Design the rotating shell of a hub motor; it also carries a delivery robot's airless tyre.

Datum: wheel mid-plane, outboard positive, mm.

- Ball bearing 40 x 12, from +6 to +18
- Magnet ring 135.9 in diameter, bonded in, from -12 to +14
- Two sliding brake discs, 1.5 thick, from +11.5 and +14.5. Each has six slots, 4 wide, from radius 24.6 to 28.7
- Tyre: bore 140, to be stretched 3 %, with six 8.5 grooves centred on radius 72.5; changed from outboard with the motor shut
- Inboard at -19: motor cover with six M4 screws on radius 72.5
- Outboard: 3 thick clamp ring, bore 133.5, screws at the same six places
- Loads: 2 kN radial, 27 Nm drive, 12 Nm brake
- Closed to water outboard; 4,000 a year

One piece must be drum, bearing seat and brake hub, 4,000 times a year, so I die-cast it in A380 and turn only the bearing seat, the magnet bore and the cover's joint.

The drum is about 144 mm outside, which stretches the 140 mm tyre by 3 %, and 136 mm inside for the magnet ring. That leaves a wall of about 4 mm. A closed web of 3.5 mm shuts the outboard side.

Six round ribs, 9 mm wide, stand on the drum at radius 72.5. They key into the tyre's grooves, and each is tapped M4 from both ends: the inboard threads hold the motor cover, the outboard ones the clamp ring. The tyre thus comes off with the motor closed.

Six small ribs round the bearing hub fit the brake discs' slots. At 12 Nm each carries 12,000 / (6 x 26.5) = 75 N, so they can stay as cast. Their 2 degrees of draft leave 0.3 to 0.5 mm of play for sliding.

CAD program (CadQuery, mm):

```python
"""Rim."""

import math
import cadquery as cq

TYRE_SEAT, TYRE_BEAD = 72, 19
FLANGE_T = 3.5
RIM_BORE = 68
RIB_R = 4.5
BOLT_R = 72.5
RING_R = 66.5
RING_T = 3
MOUTH_STOCK = 2
ROTOR_Z = (-12, 14)
SPLINES, SPLINE_R, SPLINE_W, SPLINE_Z = 6, 28.5, 4, 11.3  # the rim's ribs that drive the brake discs
SPLINE_L, SPLINE_DRAFT, SPLINE_CORNER, SPLINE_BLEND, SPLINE_LEAD = 6, 2, 0.8, 0.5, 0.4  # their draft leaves the discs 0.3 and 0.5 of play
OUTER_BEARING_Z = 6
CAST_STOCK = 0.6
B6203 = (17, 24.4, 40, 12)
SEAT_FIT = 0.02
RIM_THREADS = (11, 10)
PITCH = {3: 0.5, 4: 0.7, 5: 0.8, 6: 1, 8: 1.25}  # ISO metric coarse
RIM_FACE = TYRE_BEAD + FLANGE_T
RING_Z = RIM_FACE - RING_T
SEAT_6203 = (B6203[2] - SEAT_FIT) / 2


def around(count, radius, start=0):
    return [(radius * math.cos(t), radius * math.sin(t)) for t in (math.radians(start + k * 360 / count) for k in range(count))]


def turned(points):
    """Revolves a profile of (radius, z) about the z axis."""
    return cq.Workplane("XZ").polyline(points).close().revolve(360, (0, 0, 0), (0, 1, 0))


COVER_SCREWS = around(6, BOLT_R, 30)
RIM_MOUTH = [(RIM_BORE + 0.5, -TYRE_BEAD), (RIM_BORE, 0.9 - TYRE_BEAD), (RIM_BORE, ROTOR_Z[1]), (RIM_BORE - 2, ROTOR_Z[1])]
RIM_SEAT = [(SEAT_6203 + 0.5, OUTER_BEARING_Z), (SEAT_6203, OUTER_BEARING_Z + 0.9), (SEAT_6203, OUTER_BEARING_Z + B6203[3]), (16.5, OUTER_BEARING_Z + B6203[3])]


def tapped(body, z, way, d, depth):
    """Blind threads, drilled three pitches deeper."""
    for diameter, length in ((d, depth), (d - PITCH[d], depth + 3 * PITCH[d])):
        drill = cq.Workplane("XY", origin=(0, 0, z)).pushPoints(COVER_SCREWS).circle(diameter / 2).extrude(way * length)
        body = body.cut(drill)
    return body


def brake_rib():
    """Stands on the bearing's hub, in a slot of both brake discs. They slide along it, and its flanks carry their torque."""
    web = TYRE_BEAD + FLANGE_T / 2
    section = cq.Sketch().rect(SPLINE_L, SPLINE_W).vertices().fillet(SPLINE_CORNER)
    root = cq.Plane(origin=(SPLINE_R - SPLINE_L / 2, 0, web), xDir=(1, 0, 0), normal=(0, 0, -1))
    return (
        cq.Workplane(root)
        .placeSketch(section)
        .extrude(web - SPLINE_Z, taper=SPLINE_DRAFT)
        .faces("<Z")
        .edges()
        .chamfer(SPLINE_LEAD)
    )


def at_rib_root(edge):
    """Whether the edge joins a brake rib to the web or to the bearing's hub."""
    center, hub = edge.Center(), B6203[2] / 2 + 4
    r = math.hypot(center.x, center.y)
    if center.z > TYRE_BEAD - 0.1:
        return hub + 1 < r < SPLINE_R + 1
    return center.z > SPLINE_Z - 0.1 and hub - 0.6 < r < hub + 0.9


def rim_core():
    """The room inside the casting."""
    mouth, seat, stock = -TYRE_BEAD - MOUTH_STOCK, B6203[2] / 2, CAST_STOCK
    core = turned([(0, TYRE_BEAD), (16.5, TYRE_BEAD), (17, TYRE_BEAD - 1 - stock), (seat - stock - 0.5, TYRE_BEAD - 1 - stock), (seat - stock, OUTER_BEARING_Z - stock), (seat + 3.5, OUTER_BEARING_Z - stock), (seat + 4, TYRE_BEAD - 1), (seat + 5, TYRE_BEAD),
                   (RIM_BORE - 6, TYRE_BEAD), (RIM_BORE - 1.4, ROTOR_Z[1] + 0.5), (RIM_BORE - stock + 0.2, mouth), (0, mouth)])
    rib = brake_rib()
    for k in range(SPLINES):
        core = core.cut(rib.rotate((0, 0, 0), (0, 0, 1), k * 360 / SPLINES))
    return core.edges().filter(at_rib_root).fillet(SPLINE_BLEND)


def rim_casting():
    mouth = -TYRE_BEAD - MOUTH_STOCK
    length = RING_Z - mouth
    body = turned([(0, mouth), (TYRE_SEAT + 0.4, mouth), (TYRE_SEAT - 0.3, RING_Z - 1), (TYRE_SEAT - 1.3, RING_Z), (RING_R, RING_Z), (RING_R - 0.3, RIM_FACE), (0, RIM_FACE)])
    posts = (
        cq.Workplane("XY", origin=(0, 0, mouth))
        .pushPoints(COVER_SCREWS)
        .circle(RIB_R + length * math.tan(math.radians(1)))
        .extrude(length, taper=1)
    )
    return body.union(posts).cut(rim_core())


def make_rim():
    rim = rim_casting().cut(
        turned([(90, -30), (90, -TYRE_BEAD), *RIM_MOUTH, (30, ROTOR_Z[1]), (30, OUTER_BEARING_Z), *RIM_SEAT, (0, RIM_SEAT[-1][1]), (0, -30)])
    )
    rim = tapped(rim, -TYRE_BEAD, 1, 4, RIM_THREADS[0])
    return tapped(rim, RING_Z, -1, 4, RIM_THREADS[1])


result = make_rim()
```
